- Bearing for one end of a hand-turned facial roller, fixed in the roller and turning on a still pin.
- Datum: the roller's flat end face, at least 8 mm across. A 3.4 mm blind hole runs 6 mm into it, its mouth bevelled at 90° to 3.6 mm. The roller is anodised aluminium.
- The pin is 2.4 mm plated stainless wire, entering on the axis. With the roller centred, its tip lies 1.75 mm inside the face. From as little as 1.6 mm outside the face, the wire bends away on a 4.2 mm centre-line radius and must not touch the roller.
- The roller may float 0.25 mm each way, and the bush must then stop it against the pin's tip.
- Up to 10 N across the pin or along it; slow turning both ways, with a trace of oil.
- Rinsed with water; gold-coloured where seen.
- Four per tool: 800,000 a year.

Brass runs well on stainless steel with little oil, and C260 cold forms cleanly at 800,000 a year. The flange is upset round a pin, the blind bore is extruded to depth, and the piece is then plated with nickel and gold.

The bore is 2.6 mm, 0.2 mm over the wire, because a tight bearing would stall a lightly pressed roller. It is 3.8 mm deep from the flange's face, which puts its floor 2 mm inside the roller: 0.25 mm beyond the pin's tip, as the float requires. The closed end takes the side thrust. Across the pin, 10 N over roughly 2.4 × 3 mm is only 1.4 MPa.

The flange, 4.4 mm across and 1.8 mm thick, keeps the bending wire off the roller's face. The shank is 3.3 mm by 4 mm, with 0.05 mm a side for glue. A 0.2 mm radius at the mouth leads the pin in, and the flange's outer edge is rounded by 0.6 mm.

CAD program (FreeCAD, mm):

```python
"""Bush. The flange stands on z = 0, the closed shank hangs below."""

import FreeCAD as App
import Part
from FreeCAD import Vector

SEAT_D = 3.4
FLANGE_D, FLANGE_T, FLANGE_R = 4.4, 1.8, 0.6
SHANK_D, SHANK_L = SEAT_D - 0.1, 4  # with a glue gap
BUSH_R = 0.2  # on the other corners, and as a lead-in for the stub
BORE_D, BORE_DEPTH = 2.6, 3.8  # runs oiled on the stub, whose tip takes side thrust on its floor


def rim(shape, diameter, z):
    """The circular edges of this diameter at height z."""
    return [
        e
        for e in shape.Edges
        if isinstance(e.Curve, Part.Circle)
        and abs(e.Curve.Radius - diameter / 2) < 1e-4
        and abs(e.Curve.Center.z - z) < 1e-4
    ]


flange = Part.makeCylinder(FLANGE_D / 2, FLANGE_T)
shank = Part.makeCylinder(SHANK_D / 2, SHANK_L, Vector(0, 0, -SHANK_L))
bore = Part.makeCylinder(BORE_D / 2, BORE_DEPTH, Vector(0, 0, FLANGE_T - BORE_DEPTH))

bush = flange.fuse(shank).cut(bore)
bush = bush.makeFillet(FLANGE_R, rim(bush, FLANGE_D, FLANGE_T))
bush = bush.makeFillet(
    BUSH_R,
    rim(bush, FLANGE_D, 0)
    + rim(bush, SHANK_D, 0)
    + rim(bush, SHANK_D, -SHANK_L)
    + rim(bush, BORE_D, FLANGE_T),
)

result = bush
Part.show(result)
```
